- Insulates an oven's door: 250 °C inside, at most 70 °C on the outer skin in a 25 °C room. The chamber can reach 300 °C.
- Datum: the hot inner pan's centre (x right seen from the front, z up); depth from the skin's inner face.
- Room: between returns at x = −310 and 312, and z from −338 to 376.5, less a 3 mm pivot plate at each end.
- Pan: its sheet lies at depth 48. Its walls, 520 × 530 mm outside, reach in to depth 27, with 1 mm legs against their outer faces. They move out 1.2 mm when hot.
- Nuts (9 mm across flats, 10.4 mm over corners) and screw ends at x = ±286, z = ±200 reach depth 42.6 and move 1.6 mm.
- Latch, depth 0–47: x from −326.5 to −266.5, z from −33 to 123.
- It goes in from behind, in one piece.
- 1,500 a year.

To keep the skin cool, the board fills nearly all the depth up to the pan. With 0.08 W/m·K in the board and 10 W/m²·K from skin to room, 46 mm gives 25 + 225 × 1.74/11.74 = 58 °C. I use ceramic fibre board because it stands the heat and can be sawn and routed, and keeps the shapes cut into it.

The slab is 620 × 706.5 mm, so it passes between the returns with 1 mm at each side, and between the pivot plates with 1 mm at each end. The plates stand 708.5 mm apart, and a sawn board of that height would have no play and couldn't be relied on to go in. A groove 6 mm wide and 20 mm deep takes the pan's walls. It leaves 2 mm inside them and 2 mm outside their legs, more than they move, and sideways the slab is free to follow them. At top and bottom the walls have no legs, so 3 mm is left outside them; with the slab 1 mm low they need 2.2 mm. Four pockets, 18 mm across and 5 mm deep, clear the nuts by 3.8 mm. The slab can sit 1 mm low, and with the 1.6 mm that the nuts move they need 2.6 mm; pockets 14 mm across would give only 1.8 mm. A notch, 47 × 164 mm, goes right through for the latch, which lies outside the hot pan.

The groove is a weak spot. Only 26 mm of board is left in front of it, and that thickness everywhere would give 78 °C. The skin spreads some of this heat, but a warm line is likely and has to be measured.

The notch is weaker still. It has no board at all, and it cuts 1 mm into the groove, so the pan's bare wall faces the steel latch across 6.5 mm of air. The skin round the handle may pass 70 °C, and has to be measured too before the board goes into production.

The model, in build123d:

```python
"""Door wool.

The origin is the middle of the slab's face on the skin. x points left seen from the front, y up and z toward the pan, whose centre is at x = 1, y = -19.25.
"""

from build123d import *

T = 1
PLATE_T = 3
WIDTH = 810
HEIGHT = 720
FOOT = 26
TOP = FOOT + HEIGHT
AXIS_X, AXIS_Z = 478, 366  # middle of chamber and fan
COLUMN_W = 145
DOOR_LEFT, DOOR_LOW, DOOR_HIGH, DOOR_T = COLUMN_W + 3, FOOT + 1, TOP - 2.5, 49
DOOR_W, DOOR_H = WIDTH - DOOR_LEFT, DOOR_HIGH - DOOR_LOW
DOOR_X = DOOR_LEFT + DOOR_W / 2
DOOR_Z = DOOR_LOW + DOOR_H / 2
HANDLE_Z = 403
CASE_L = 124
CASE_UP = 8
DOOR_RETURN = 20
PAN_DEPTH = 22
CHAMBER_W = 520
CHAMBER_H = 530
CLEAT_REACH = 26
CLEAT_SPAN = 400
DOOR_WOOL = (DOOR_W - 2 * (DOOR_RETURN + 1), DOOR_H - 2 * (T + PLATE_T + 1), DOOR_T - 3 * T)  # 1 mm of play at each side and end
GROOVE_W, GROOVE_DEPTH, POCKET_D, POCKET_DEPTH = 6, PAN_DEPTH - 2, 18, 5  # in the door's wool, for the pan's walls and nuts
NOTCH_R = 7  # corners of the latch's notch
LATCH_NOTCH = (HANDLE_Z + CASE_UP - DOOR_Z, CASE_L + 40, 47, DOOR_WOOL[2])
ON = (Align.CENTER, Align.CENTER, Align.MIN)
CUT, PM = Mode.SUBTRACT, (-1, 1)


def grid(w, h):
    return [(i * w / 2, j * h / 2) for j in PM for i in PM]


PAN_AT = (DOOR_X - AXIS_X, AXIS_Z - DOOR_Z)
PAN_POCKETS = [(PAN_AT[0] + u, PAN_AT[1] + v) for u, v in grid(CHAMBER_W + 2 * CLEAT_REACH, CLEAT_SPAN)]


def holes(places, d, reach=4):
    with Locations(*places):
        Cylinder(d / 2, 2 * reach, mode=CUT)


def window(w, h, r=0):
    with BuildSketch() as opening:
        RectangleRounded(w, h, r) if r else Rectangle(w, h)
    return opening.sketch


def notch(edge, top, y, width, reach, depth):
    extrude(Pos(edge, y, top) * window(2 * reach, width, NOTCH_R), -depth, mode=CUT)


width, _, top = DOOR_WOOL
with BuildPart() as wool:
    Box(*DOOR_WOOL, align=ON)
    ring = window(CHAMBER_W + GROOVE_W, CHAMBER_H + GROOVE_W, GROOVE_W / 2) - window(CHAMBER_W - GROOVE_W, CHAMBER_H - GROOVE_W)
    extrude(Pos(*PAN_AT, top) * ring, -GROOVE_DEPTH, mode=CUT)
    holes([(*p, top) for p in PAN_POCKETS], POCKET_D, POCKET_DEPTH)
    notch(width / 2, top, *LATCH_NOTCH)

result = wool.part
```
